- Lies under the end of a small DC motor inside a servo. It keeps the motor's steel can from shorting the circuit board and leads the motor's heat down.
- Motor end: flat, 17 mm across.
- Two solder tags, 0.8 mm thick, leave the motor 6.2 mm either side of its centre and run down into the board.
- Below is the board, and level with it, from 3 mm behind the motor's centre, an aluminium land of the housing. The gap to the motor is 0.4 mm.
- Heat to pass: about 2 W. The winding may reach 105 °C.
- Voltage across the part: 8.4 V.
- 160 pieces a year, placed by hand.

It must insulate and conduct heat at once, in a 0.4 mm gap. Heat-conducting silicone sheet does both, and a glass cloth in it keeps the can from pressing through. I take it 0.5 mm thick, so the motor squeezes it by 0.1 mm and it touches on both faces.

About 60 mm² of the disc lies over the aluminium. At 3 W/mK that part alone has 0.0004 / (3 × 0.00006) = 2.2 K/W. Two watts through it make a step of about 4 K, so a thinner or better sheet would gain little.

The disc is 16.6 mm across, just inside the motor's edge. Two 1.2 mm holes pass the tags with 0.2 mm to spare all round. A flat disc with two holes is cut by laser from the sheet and needs no tool.

The model, in CadQuery:

```python
"""Motor washer."""

import cadquery as cq

STAGES = [(0.25, 10, 58), (0.2, 14, 76), (0.4, 10, 35), (0.5, 10, 34)]
CENTRES = [m * (pinion + wheel) / 2 for m, pinion, wheel in STAGES]
FRONT_PIN_X = -CENTRES[3]
MOTOR_X = FRONT_PIN_X - CENTRES[0]
MOTOR_TAGS = [(MOTOR_X, -6.2), (MOTOR_X, 6.2)]
WASHER_D, WASHER_T, WASHER_HOLE = 16.6, 0.5, 1.2  # insulates the motor's end from the board, and leads its heat into the housing

washer = (
    cq.Workplane("XY")
    .circle(WASHER_D / 2)
    .pushPoints([(x - MOTOR_X, y) for x, y in MOTOR_TAGS])
    .circle(WASHER_HOLE / 2)
    .extrude(WASHER_T)
)

result = washer
```
